We need 300 rounded end pieces a year for the stern of a screw-driven sewer robot. Each sits behind a drum on the end of a fixed beam and has to glide over pipe joints when the robot is hauled backwards, with up to 1,500 N on one of them. The outer face of the beam's end is the datum. The beam is 8 mm thick there and ends in a round pad of 56 mm; its 36 mm high arm leads away to one side, meets the pad in 3.5 mm fillets and thickens outward to 20 mm from 36.5 mm off the pad's centre. The pad has four M3 threads at 11.5 mm each way from the centre. The turning drum end, 72 mm across, lies 15.5 mm behind the datum, and weed should not get into the gap before it. A cable plug stands on the pad's centre, 33 mm tall; its 11 mm arm leaves over the beam's arm, 27 mm above the datum.

It has to slide, take knocks and ignore sewage. HDPE does all three, and 300 a year are turned from rod without a mould.

The outside matches the drum at 72 mm and ends in a hemisphere 52 mm above the beam. A skirt reaches back round the pad to 1.5 mm from the turning drum end and covers the gap, except at the beam's arm. There it is slotted 36.6 mm wide, and the dome alone would leave a window of that width and 7.5 mm deep behind the arm, open to weed. It meets that need only with a piece on the beam, so the beam's designer is asked for an HDPE segment behind the arm, 6 mm thick, 36 mm wide and between 48 and 72 mm diameter, held by two countersunk M3 screws from the drum's side and put on before the drum. Like the skirt, it ends 1.5 mm from the turning drum end. The slot's two inner edges have a 1 mm chamfer: left sharp they would run 0.06 mm into the beam's fillets, and with it they clear them by 0.2 mm.

A push on the tip goes into the pad through a ledge between 52 and 56 mm diameter. Less the cable slot that is about 307 mm², so 1,500 N gives 4.9 MPa, low for HDPE.

The inside is hollow for the plug, with 5.5 mm of wall at the undercut, down to 4.5 mm at its nose end, where the hemisphere curves in. A 16 mm slot with a round end lets the dome go on over the plug's arm. Four long M3 screws sit deep in the nose, their heads below the surface.

The model, in FreeCAD:

```python
"""Tail dome."""

import math

import FreeCAD as App
import Part
from FreeCAD import Vector

END_D = 72
STRUT_H = 36
PAD_D = 56
STERN_PAD = 8
DOME_SKIRT, DOME_CENTRE, DOME_HOLES, DOME_SEAT = 6, 16, 11.5, 40  # the skirt reaches so far past the beam's pad
DOME_RELIEF = (61, 5, 24)  # diameter, start and end of the domes' undercut
LEAD_SLOT = 16
LEAD_SLOT_END = 26
SLOT_CHAMFER = ((-24.6, 17.3), (-19, 19.9))  # a line that takes 1 mm off the inner edge of the arm's slot, clear of the beam's fillet
CLEAR = {2: 2.4, 2.5: 2.9, 3: 3.4, 4: 4.5, 5: 5.5}
SIDES = (1, -1)
OVER = 1  # the slots' cutters start so far outside the dome


def polar(r, angle):
    return r * math.cos(math.radians(angle)), r * math.sin(math.radians(angle))


def corners(x, y):
    return [(sx * x, sy * y) for sx in SIDES for sy in SIDES]


DOME_SCREWS = corners(DOME_HOLES, DOME_HOLES)


def drill(points, top, d, depth):
    """Cylinders that go down from z = top at these points."""
    return [Part.makeCylinder(d / 2, depth, Vector(x, y, top - depth)) for x, y in points]


def block(x, y, z):
    """A box between the limits x, y and z."""
    return Part.makeBox(x[1] - x[0], y[1] - y[0], z[1] - z[0], Vector(x[0], y[0], z[0]))


def span(width):
    return -width / 2, width / 2


def dome(strut):
    """z = 0 on the outer face of the beam's pad, +z toward the tip; strut is the pad's thickness."""
    r, tip, skirt = END_D / 2, DOME_CENTRE + END_D / 2, -strut - DOME_SKIRT
    room, (relief, start, end) = PAD_D - 4, DOME_RELIEF
    bore = PAD_D + 0.4
    # (diameter, z) corners, from the foot of the sphere round to its top
    profile = [(END_D, DOME_CENTRE), (END_D, skirt), (bore + 2 * 0.6, skirt), (bore, skirt + 0.6), (bore, 0),
               (room, 0), (room, start), (relief, start), (relief, end), (room, end), (room, 28),
               (40, DOME_SEAT - 5), (22, DOME_SEAT - 5), (22, tip - 7), (0, tip - 7), (0, tip)]  # hollow
    points = [Vector(d / 2, 0, z) for d, z in profile]
    x, z = polar(r, 45)
    arc = Part.Arc(points[-1], Vector(x, 0, DOME_CENTRE + z), points[0]).toShape()
    section = Part.Face(Part.Wire([arc] + Part.makePolygon(points).Edges))
    body = section.revolve(Vector(0, 0, 0), Vector(0, 0, 1), 360)

    body = body.cut(block((-r - OVER, 0), span(STRUT_H + 0.6), (skirt, 0)))
    (x0, y0), (x1, y1) = SLOT_CHAMFER
    outline = [Vector(x, y, skirt) for x, y in ((x0, -y0), (x1, -y1), (x1, y1), (x0, y0), (x0, -y0))]
    body = body.cut(Part.Face(Part.makePolygon(outline)).extrude(Vector(0, 0, -skirt)))
    for hole in drill(DOME_SCREWS, tip, CLEAR[3], tip) + drill(DOME_SCREWS, tip, 6, tip - DOME_SEAT):
        body = body.cut(hole)
    return body


def lead_slot():
    """A slot with a round top, from the -x side to the middle."""
    x, (y0, y1) = -END_D / 2 - OVER, span(LEAD_SLOT)
    sides = Part.makePolygon([Vector(x, y1, LEAD_SLOT_END), Vector(x, y1, 0), Vector(x, y0, 0), Vector(x, y0, LEAD_SLOT_END)])
    top = Part.Arc(Vector(x, y0, LEAD_SLOT_END), Vector(x, 0, LEAD_SLOT_END + LEAD_SLOT / 2), Vector(x, y1, LEAD_SLOT_END)).toShape()
    return Part.Face(Part.Wire(sides.Edges + [top])).extrude(Vector(-x, 0, 0))


result = dome(STERN_PAD).cut(lead_slot()).removeSplitter()
Part.show(result)
```
